- Closes a small indoor sorting robot from below against dust and drips. 1,000 a year.
- Datum: floor, robot's centre; x is travel.
- Hangs under a plate at z 66 by eight M4 screws from below, at (±75, ±170) and (±190, ±105).
- The plate is 4 thick, and its edge lies 9 inside the shell's outline. On it, over each wheel, stands a guard 110 long in x that reaches out to y ±186.
- Two fixed bolt heads, 15 across, hang at (67, ±100) down to z 22.2.
- Stays inside a shell of 450 x 384, trimmed to a 480 circle; clears floor steps of 3.
- Drive wheels, 80 diameter, at x 0, y 155 to 180 each side. Their 42 mm gearmotors lie across at z 40 and drop 5.6 at most.
- An arm, y 137 to 150 and z 28 to 52, runs from each wheel to x 152 and drops with it.
- Castors at x ±169 sweep a radius of 35.3.
- A camera at the centre, z 64, must see 70 x 70 of floor.
- A drain spout, about 13.5 across at its tip, ends at (-106, -167), z 58.
- The +x end carries a charging block: two M4, 21 apart vertically, and two M5, 42 apart, about z 42.5.

This deep tray has towers, recesses and many openings, so at 1,000 a year I mould it in ABS with 2.5 mm walls and 0.6 degrees of draft.

The floor lies at z 19. That is too high for the gearmotors at full drop, so a trough 52 mm wide dips to z 9 and leaves them about 2 mm. It still clears a 3 mm step by 6 mm.

Eight hollow towers, 15 mm across at the foot, reach up to the plate. Their 10.6 mm bores let a screw and its key in from below, to a 3 mm web under the plate.

Recesses 91 mm long surround the wheels, with notches for the arms. These notches, the trough's ends and the camera opening are formed where the two tool halves meet, at 3 degrees, so they need no slides. The castor openings are 76 mm across, 2.7 mm clear of the sweep. A ninth hollow tower, with a 20 mm bore, takes the drain through the floor.

The model, in FreeCAD:

```python
"""Tub."""

import FreeCAD as App
import Part
from FreeCAD import Vector
from math import acos, asin, cos, degrees, radians, sin, tan

LENGTH, WIDTH, TURNING_D, CORNER_R = 450, 384, 480, 80
DRAFT = 0.6  # walls of shell and tub lean by this
DRAIN_AT = (-106, -167)
DRAIN_BORE = 20
TUB_INSET, TUB_Z, TUB_TOP, TUB_WALL = 5, 19, 72, 2.5
TUB_FLOOR = TUB_Z + TUB_WALL
RECESS_L, RECESS_Y, RECESS_R = 91, 135, 8
TUB_SCREWS = [(sx * x, sy * y) for x, y in ((75, 170), (190, 105)) for sx in (1, -1) for sy in (1, -1)]
TOWER_D, TOWER_BORE, TOWER_WEB, TOWER_DRAFT = 15, 10.6, 3, 1  # the tub hangs under the base plate on hollow towers
TROUGH_W, TROUGH_Z, TROUGH_R = 52, 9, 5  # the floor dips under the gearmotors, and stays 2 below them at full droop
VIEW_L, VIEW_W, VIEW_R = 72, 66, 6  # the camera's opening in the floor
NOTCH_L, NOTCH_W, NOTCH_AT, NOTCH_Z, RECESS_TOP = 16, 30, (50.5, 139), 23, 65  # the rocker's arms pass through the recesses, which end under the base plate
SHUT_DRAFT = 3  # of the tub's openings, where steel shuts on steel in its mould
BLOCK_Z = 42.5
CONTACT_PITCH = 42
BLOCK_SCREW_PITCH = 21
BASE_Z = 66
CLEAR = {2.5: 2.9, 3: 3.4, 4: 4.5, 5: 5.5, 6: 6.6}  # ISO 273
GUARD_L = 110
CASTER_X = 169
CASTER_OPENING = 76
BOTH = (1, -1)


def lean(rise, draft=DRAFT):
    return rise * tan(radians(draft))


def outline(arcs, z):
    """A closed wire at height z through arcs (x, y, radius, from, to), joined by straight lines."""
    edges, ends = [], []
    for x, y, radius, start, end in arcs:
        points = [
            Vector(x + radius * cos(radians(a)), y + radius * sin(radians(a)), z)
            for a in (start, (start + end) / 2, end)
        ]
        ends.append((Part.Arc(*points).toShape(), points[0], points[2]))
    for i, (arc, first, last) in enumerate(ends):
        edges.append(arc)
        following = ends[(i + 1) % len(ends)][1]
        if last.distanceToPoint(following) > 1e-6:
            edges.append(Part.LineSegment(last, following).toShape())
    return Part.Wire(edges)


def plan(inset, recess, z):
    """The body's outline: the turning circle cut by four flats. The wheel recesses are cut out too, larger by recess on each face."""
    reach = TURNING_D / 2 - CORNER_R
    x, y = LENGTH / 2 - CORNER_R, WIDTH / 2 - CORNER_R
    low, high = degrees(acos(x / reach)), degrees(asin(y / reach))
    quarter = [
        (x, reach * sin(radians(low)), CORNER_R - inset, 0, low),
        (0, 0, TURNING_D / 2 - inset, low, high),
        (reach * cos(radians(high)), y, CORNER_R - inset, high, 90),
        (RECESS_L / 2 + RECESS_R, WIDTH / 2 - inset - RECESS_R + recess, RECESS_R - recess, 90, 180),
        (RECESS_L / 2 - 1.5, RECESS_Y + 1.5, 1.5 + recess, 0, -90),
    ]
    half = quarter + [(-x, y, r, 180 - end, 180 - start) for x, y, r, start, end in reversed(quarter)]
    return outline(half + [(-x, -y, r, start + 180, end + 180) for x, y, r, start, end in half], z)


def drafted_plan(inset, recess, bottom):
    """The outline at the tub's top, drawn down to bottom with the walls' draft."""
    shift = lean(TUB_TOP - bottom)
    return Part.makeLoft([plan(inset + shift, recess + shift, bottom), plan(inset, recess, TUB_TOP)], True, True)


def rectangle(length, width, x, y, z):
    corners = [(-1, -1), (1, -1), (1, 1), (-1, 1), (-1, -1)]
    return Part.makePolygon([Vector(x + sx * length / 2, y + sy * width / 2, z) for sx, sy in corners])


def drafted_box(length, width, x, y, bottom, draft):
    """A block from the tub's top down to bottom, length by width at the top."""
    shift = 2 * lean(TUB_TOP - bottom, draft)
    return Part.makeLoft(
        [rectangle(length - shift, width - shift, x, y, bottom), rectangle(length, width, x, y, TUB_TOP)], True, True
    )


TUB_END = App.Placement(Vector(LENGTH / 2 - TUB_INSET, 0, BLOCK_Z), App.Rotation(Vector(0, 1, 0), DRAFT))
CONTACTS = [(side * CONTACT_PITCH / 2, 0) for side in BOTH]
BLOCK_SCREWS = [(0, side * BLOCK_SCREW_PITCH / 2) for side in BOTH]


def tower(diameter, bottom, top, at):
    height = top - bottom
    return Part.makeCone(diameter / 2, diameter / 2 - lean(height, TOWER_DRAFT), height, Vector(*at, bottom))


def motor_trough(inset, length, draft):
    """Runs across the floor under both gearmotors."""
    bottom = TROUGH_Z + inset
    width = TROUGH_W - 2 * inset + 2 * lean(TUB_TOP - bottom, draft)
    trough = drafted_box(width, length, 0, 0, bottom, draft)
    edges = [e for e in trough.Edges if e.CenterOfMass.z < bottom + 0.01 and abs(e.CenterOfMass.x) > 1]
    return trough.makeFillet(TROUGH_R - inset, edges)


def tub_skin():
    inset = TUB_INSET - lean(TUB_TOP - BLOCK_Z)
    skin = drafted_plan(inset, 0, TUB_Z)
    skin = skin.makeFillet(2, [e for e in skin.Edges if e.CenterOfMass.z < TUB_Z + 0.01])
    return skin.fuse(motor_trough(0, 2 * RECESS_Y, DRAFT)).removeSplitter()


def tub_room():
    """The room inside, with the openings into the wheel recesses: for the gearmotors, the rocker's arms and the base plate."""
    inset = TUB_INSET - lean(TUB_TOP - BLOCK_Z) + TUB_WALL
    room = drafted_plan(inset, TUB_WALL, TUB_FLOOR)
    room = room.makeFillet(0.8, [e for e in room.Edges if e.CenterOfMass.z < TUB_FLOOR + 0.01])
    openings = [motor_trough(TUB_WALL, 2 * RECESS_Y + 8, SHUT_DRAFT)]
    for length, width, (x, y), bottom in ((NOTCH_L, NOTCH_W, NOTCH_AT, NOTCH_Z), (GUARD_L + 8, 70, (0, RECESS_Y + 25), RECESS_TOP)):
        for side in BOTH:
            openings.append(drafted_box(length, width, x, side * y, bottom, SHUT_DRAFT))
    room = room.fuse(openings).removeSplitter()
    towers = [tower(TOWER_D, TUB_FLOOR, BASE_Z, at) for at in TUB_SCREWS]
    towers.append(tower(DRAIN_BORE + TOWER_D - TOWER_BORE, TUB_FLOOR, BASE_Z, DRAIN_AT))
    return room.cut(towers)


def view_outline(grow, z):
    x, y = VIEW_L / 2 - VIEW_R, VIEW_W / 2 - VIEW_R
    corners = [(x, y, 0), (-x, y, 90), (-x, -y, 180), (x, -y, 270)]
    return outline([(cx, cy, VIEW_R + grow, start, start + 90) for cx, cy, start in corners], z)


def tub_floor_holes():
    holes = [Part.makeCylinder(CASTER_OPENING / 2, TUB_WALL, Vector(side * CASTER_X, 0, TUB_Z)) for side in BOTH]
    grow = lean(TUB_FLOOR - TROUGH_Z, SHUT_DRAFT)
    holes.append(Part.makeLoft([view_outline(grow, TROUGH_Z), view_outline(0, TUB_FLOOR)], True, True))
    for at in TUB_SCREWS:
        holes.append(tower(TOWER_BORE, TUB_Z, BASE_Z - TOWER_WEB, at))
        holes.append(Part.makeCylinder(CLEAR[4] / 2, TOWER_WEB, Vector(*at, BASE_Z - TOWER_WEB)))
    holes.append(tower(DRAIN_BORE, TUB_Z, BASE_Z, DRAIN_AT))
    return holes


def tub_end_holes():
    inward = TUB_END.Rotation.multVec(Vector(-1, 0, 0))
    holes = []
    for places, diameter in ((CONTACTS, CLEAR[5]), (BLOCK_SCREWS, CLEAR[4])):
        for y, z in places:
            # starts 1 outside the wall and ends 1 inside the room
            holes.append(Part.makeCylinder(diameter / 2, TUB_WALL + 2, TUB_END.multVec(Vector(1, y, z)), inward))
    return holes


tub = tub_skin().cut(tub_room())
tub = tub.cut(tub_floor_holes())
tub = tub.cut(tub_end_holes())

result = tub.removeSplitter()
Part.show(result)
```
